A vacuum cleaner's dust bin is held in its seat by a disc magnet in the bin's floor. The magnet lies loose in an open cup on the dusty side and would rust or fall out when the bin is rinsed and turned over. Close the cup for good.

- Cup: moulded in one with the polypropylene bin. Bore 12.2 mm, outside 14.5 mm at the rim, 3.8 mm deep.
- Magnet: 12 mm across and 3 mm thick, about 2.5 g, lying on the cup's bottom. It must stay there, since its pull depends on the gap below.
- Load: only the magnet's weight and knocks while the bin is emptied; the holding force pulls away from the opening.
- Dust must not collect round it more than needed.
- Rinsing with warm water, for the product's life.
- 100,000 a year, one per bin.

Water has to stay out for years, and the cup is polypropylene, which adhesives hold poorly. So the cap is moulded in polypropylene too and welded on.

It is a plug with a flange. The flange is 14.4 mm across and 1.2 mm thick. It stays just inside the cup's outer edge and covers 1.1 mm of rim all round, which is the weld's seat.

Flat on flat, the weld couldn't be trusted to keep water out. Ultrasonic welding needs a ridge that melts first, and melting flat faces down instead would soon press the plug on the magnet. So the flange's underside has a pointed ridge all round, 0.5 mm high and 0.6 mm wide at its foot, on a circle of 13.3 mm. Its melt spreads to less than 0.15 mm over the seat, so the plug ends no lower than drawn. Sample welds must still be tried under water.

The plug is 12.1 mm across, 0.05 mm a side smaller than the bore. It reaches 0.7 mm into the cup, but only 0.2 mm while the unmelted ridge holds the flange up, which is too little to centre by. A plug 0.5 mm longer would meet the magnet with the flange still 0.4 mm above the rim. So the welding tool centres the cap: the bin lies in a nest, and a lip on the tool, 0.8 mm deep, fits round the flange's edge, with a notch for the gate's mark. The bin's floor steps up 2 mm from the flange, so the lip is only 1 mm thick. Above the magnet there is 0.8 mm of room, so 0.1 mm remains, and less than 0.25 mm with the ridge's melt under the flange: the magnet can't rattle far from the bottom, and a thick one doesn't hold the flange off its seat.

The mould parts at the flange, and the gate is on the flange's edge, clear of the weld face.

The part in build123d (millimetres):

```python
"""Magnet cap. Shuts the bin's magnet off from dust and rinsing water.

Drawn as it sits on the cup once welded, plug down, but with the weld's ridge still whole, so that it dips into the rim. Heights count from the floor under the cleaner: the cup's bottom is at z = 18.5, its rim at 22.3.
"""

import math
from build123d import *

DRAFT = 1
TUB_LOW = 17.5
MAGNET_T, MAGNET_FLOOR = 3, 1
HOLD_D = 12


def lean(height, draft=DRAFT):
    return height * math.tan(math.radians(draft))


HOLD_HIGH = TUB_LOW + MAGNET_FLOOR


def post(d, z0, z1, draft=DRAFT, mode=Mode.ADD):
    """A round of diameter d at z0 that narrows toward z1."""
    height = abs(z1 - z0)
    radii = [d / 2, d / 2 - lean(height, draft)][:: 1 if z1 > z0 else -1]
    with Locations((0, 0, (z0 + z1) / 2)):
        Cone(*radii, height, mode=mode) if draft else Cylinder(d / 2, height, mode=mode)


HOLD_CUP = HOLD_HIGH + MAGNET_T + 0.8
RIDGE_D, RIDGE_H, RIDGE_W = 13.3, 0.5, 0.6  # on the middle of the weld's seat

with BuildPart() as cap:
    post(HOLD_D + 2.4, HOLD_CUP, HOLD_CUP + 1.2, 0)
    post(HOLD_D + 0.1, HOLD_CUP, HOLD_HIGH + MAGNET_T + 0.1, 0)
    with BuildSketch(Plane.XZ):  # the ridge that melts first in the weld
        Polygon(((RIDGE_D - RIDGE_W) / 2, HOLD_CUP), (RIDGE_D / 2, HOLD_CUP - RIDGE_H), ((RIDGE_D + RIDGE_W) / 2, HOLD_CUP), align=None)
    revolve(axis=Axis.Z)

result = cap.part
```
